The toothed track belt of a window cleaning robot turns round a 4 mm steel pin at its far end, and a steel tension slide, 1.5 thick and 7.2 wide, reaches that pin in the belt's middle plane; 200,000 of this part are needed a year, one for each side of the slide. From that plane, in mm, the belt's edge is at 8, a boss 9 across holds the pin from 7.0 outward and the side wall is at 10, while the belt has 5 mm pitch teeth, 1.2 high and 2.5 wide at the root, runs on a radius of 14 with 18 teeth to a turn, and touches the glass at 16. It turns at 45 rpm in dirty water without grease, under as much as 30 N when the track slips on dry glass.

Acetal runs on a steel pin without grease and hardly swells in water, so I mould the wheel in it. The 30 N over 4 mm x 5 mm of straight bore gives 1.5 MPa, which is little at 45 rpm. The bore is 4.2 mm.

The toothed rim starts 1.2 mm from the middle plane, so the slide passes between two rims with 0.45 mm free on each side. The hub comes nearer, to 0.9 mm, and guides the slide with 0.15 mm of play. At the other end it stops at 6.7 mm, 0.3 mm short of the boss, which stands in a recess of the wheel.

The 18 tooth gaps are 1.5 mm deep and have no draft, so the belt's teeth bear evenly along them. A flange at 8.2 mm guides the belt's edge. Its radius is 15.2 mm, 0.8 mm less than the tread, so it stays off the glass. A thin web joins hub and rim and keeps the walls even.

The model, in CadQuery:

```python
"""Idler."""

import math
import cadquery as cq

LEAST_DRAFT = 0.6
WHEEL_TEETH = 18
BELT_LAND_R = 14
WHEEL_R, WHEEL_W, WHEEL_GAP, HUB_W, FLANGE_R, FLANGE_T = BELT_LAND_R, 16.4, 2.4, 13.4, 15.2, 1
SLIDE_T = 1.5
IDLER_PIN = (4, 20)


def slope(degrees):
    return math.tan(math.radians(degrees))


hub_z = SLIDE_T / 2 + 0.15
bore_r = (IDLER_PIN[0] + 0.2) / 2
mouth_r = bore_r + 0.4 * slope(30)

gap, half, hub = WHEEL_GAP / 2, WHEEL_W / 2, HUB_W / 2
tooth_gap = (
    cq.Workplane("XY", origin=(0, 0, gap))
    .polyline([(WHEEL_R - 1.5, -0.95), (WHEEL_R + 0.2, -1.65), (WHEEL_R + 0.2, 1.65), (WHEEL_R - 1.5, 0.95)])
    .close()
    .extrude(half - gap)
    .val()
)
teeth = cq.Workplane("XY").polarArray(0, 0, 360, WHEEL_TEETH).eachpoint(lambda loc: tooth_gap.moved(loc))

# Half section of (radius, z) points
profile = [
    (mouth_r, hub_z),
    (4.8, hub_z),
    (4.8 + (3 - hub_z) * slope(LEAST_DRAFT), 3),
    (10.6, 3),
    (10.7, gap),
    (WHEEL_R, gap),
    (WHEEL_R, half),
    (FLANGE_R + FLANGE_T * slope(LEAST_DRAFT), half),
    (FLANGE_R, half + FLANGE_T),
    (10.7, half + FLANGE_T),
    (10.6, 5),
    (4.9, 5),
    (4.8, hub),
    (mouth_r, hub),
    (bore_r, hub - 0.4),
    (bore_r, hub_z + 0.4),
]
wheel = (
    cq.Workplane("XZ")
    .polyline(profile)
    .close()
    .revolve(360, (0, 0, 0), (0, 1, 0))
    .cut(teeth)
)

result = wheel
```
